When a 10 kV load-break switch opens, a quick arcing blade leaves its jaw last and draws an arc of up to 23 A. This part must put the arc out. Datum: the main blades' pivot; x along the closed blades, y the way they open, z along the pivot.

- Arcing blade: 4.8 mm thick, its middle at z = 9.6. It turns on the main blades at a radius of 200 mm, and lags up to 30° behind them as they open. In line with them, its head spans radii of 372 to 411 mm. As it lags, a corner of the head reaches 412 mm; at full lag the head's end is drawn in to 405 mm at the corner that leads on opening, and to 395 mm at the other. The head must swing through freely.
- Jaw: x = 378 to 406, open toward +y, ending at y = 42.
- Mounting: a flat face at y = -20.4 with an M8 thread below it at x = 443, z = 0. The screw goes in from +y.
- The main blades end at a radius of 315 mm.
- The material between jaw and blade must withstand 10 kV when the switch is open.
- Quantity: 450 a year.

Without a blower, the arc has to make its own blast. Acetal gives off gas when an arc touches it, so the blade runs through a narrow slot in a solid block, and the gas blows the arc out.

The slot is 9 mm wide and leaves about 2 mm on each side of the blade: close enough to keep the arc against the walls, wide enough not to rub. It reaches a radius of 414 mm, just under 2 mm beyond the furthest reach of the head, with 14 mm of plastic outside it. The block begins at 374 mm, so it encloses nearly the whole head when the blade is in line with the main blades, and the outer 21 to 31 mm of it at full lag.

It starts at y = 46, 4 mm past the jaw's mouth, and follows the blade's path to 20°. That gives the arc some 90 mm of slot. Beyond x = 412 the outer wall runs down past the jaw to an 11 mm thick foot with one hole for the M8 screw.

At 450 a year a mould would not pay, so the chute is milled from plate.

CAD program (OpenSCAD, mm):

```openscad
// Arc chute. The arc boils gas off the walls of its narrow slot, which blows it out.

$fn = 96;

SHEET = 1.9;
FLAT_5 = 4.76;
FLAT_13 = 12.7;
CLEAR_8 = 9;
CONTACT_BASE = FLAT_13;
CONTACT_OUT = 35;
TONGUE = 5;
BLADE_L = 300;
ARC_TIP = 410;
CHUTE_R = [374, 428];
CHUTE_ANGLE = 20;
CHUTE_W = 37;
CHUTE_BOLT = 443;
CHUTE_SLOT = 9;
CHUTE_SLOT_R = ARC_TIP + 4;
JAW_ROOM = [ARC_TIP + 2, 46];
CHUTE_FOOT = 11;
CHUTE_FOOT_L = 35;
CHUTE_TOE = 13;
CHUTE_FILLET = 5.5;
JAW_T = SHEET;
ARC_PLANE = TONGUE / 2 + 1.5 * FLAT_5;

foot = CONTACT_BASE - CONTACT_OUT + JAW_T;
beyond = 2 * CHUTE_R[1];
ARC_FN = 720;  // facets of the large radii
eps = 0.01;

module ring() {
    difference() {
        circle(CHUTE_R[1], $fn = ARC_FN);
        circle(CHUTE_R[0], $fn = ARC_FN);
    }
}

module side() {
    // Rounds the two inner corners: over the jaw and on top of the foot.
    offset(r = -CHUTE_FILLET) offset(delta = CHUTE_FILLET) {
        intersection() {
            ring();
            polygon([
                [BLADE_L, JAW_ROOM[1]],
                JAW_ROOM,
                [JAW_ROOM[0], foot],
                [beyond, foot],
                for (r = [beyond, BLADE_L]) r * [cos(CHUTE_ANGLE), sin(CHUTE_ANGLE)]
            ]);
        }
        translate([CHUTE_BOLT + CHUTE_TOE - CHUTE_FOOT_L, foot])
            square([CHUTE_FOOT_L, CHUTE_FOOT]);
    }
}

module chute() {
    difference() {
        linear_extrude(CHUTE_W, center = true) side();

        // arc slot
        translate([0, 0, ARC_PLANE])
            cylinder(r = CHUTE_SLOT_R, h = CHUTE_SLOT, center = true, $fn = ARC_FN);

        // bolt hole through the foot
        translate([CHUTE_BOLT, foot - eps, 0])
            rotate([-90, 0, 0])
                cylinder(d = CLEAR_8, h = CHUTE_FOOT + 2 * eps);
    }
}

chute();
```
